A slurry pump on an underwater dredger draws from below, through a 100 mm hole in a flat steel base plate. This part leads silt to that hole from the auger in front.

Datum: the hole's axis, at the plate's underside; x forward.

- Flow: 80 m³/h of water and sand, with stones to 38 mm.
- A 6 mm guard plate stands across the front, its outer face at x 121; the silt enters through its three windows, each 38 mm wide and 48 mm high. A 3 mm plate closes the rear, its inner face at x -70. Both are cut to this part's outline and welded on.
- Nothing may hang more than 67 mm below the plate, or it drags on the floor at full depth.
- Side room: 75 mm each way, up to the heads of the pump's bolts.
- Abrasive fresh water.
- 20 a year.

Since the base plate already makes a roof, the duct needs only a floor and two sides. One sheet of 3 mm S235 is laser-cut to a rectangle of about 247 x 185 mm, bent up twice on the brake and welded under the plate.

It is 60 mm deep outside, which keeps 7 mm off the floor limit and leaves 57 mm inside, so a 38 mm stone passes with room to turn. The width of 138 mm, 132 inside, takes the whole 100 mm hole and stays clear of the bolt heads.

The inside section is 132 x 57 = 7,500 mm². At 80 m³/h the slurry moves at 3 m/s, fast enough to keep sand moving along the bottom. The length of 185 mm fills the space between the two end plates. Mild steel will wear, but the piece is cheap and can be cut out and replaced.

The part in OpenSCAD (millimetres):

```openscad
// Suction duct.
//
// x runs across the duct to the left, y to the rear, z up. The origin is at the base plate's underside, midway along the duct, 22.5 mm ahead of the hole's axis.

$fn = 96;

CRADLE_X = [450, 696];
DUCT_X = 505;
DUCT = [138, 60];
DUCT_T = 3;
INLET_GUARD_T = 6;

DUCT_R = DUCT_T;  // inside the bends
DUCT_L = CRADLE_X[1] - DUCT_X - INLET_GUARD_T;

eps = 0.01;

// A section from y = -depth up to y = top, with its two lower corners rounded.
module trough(width, depth, radius, top = 0) {
    hull() {
        for (side = [-1, 1])
            translate([side * (width / 2 - radius), radius - depth])
                circle(r = radius);
        translate([-width / 2, -radius])
            square([width, radius + top]);
    }
}

// The bent sheet, open at the top and at both ends.
rotate([90, 0, 0])
    linear_extrude(height = DUCT_L, center = true)
        difference() {
            trough(DUCT[0], DUCT[1], DUCT_R + DUCT_T);
            trough(DUCT[0] - 2 * DUCT_T, DUCT[1] - DUCT_T, DUCT_R, top = eps);
        }
```
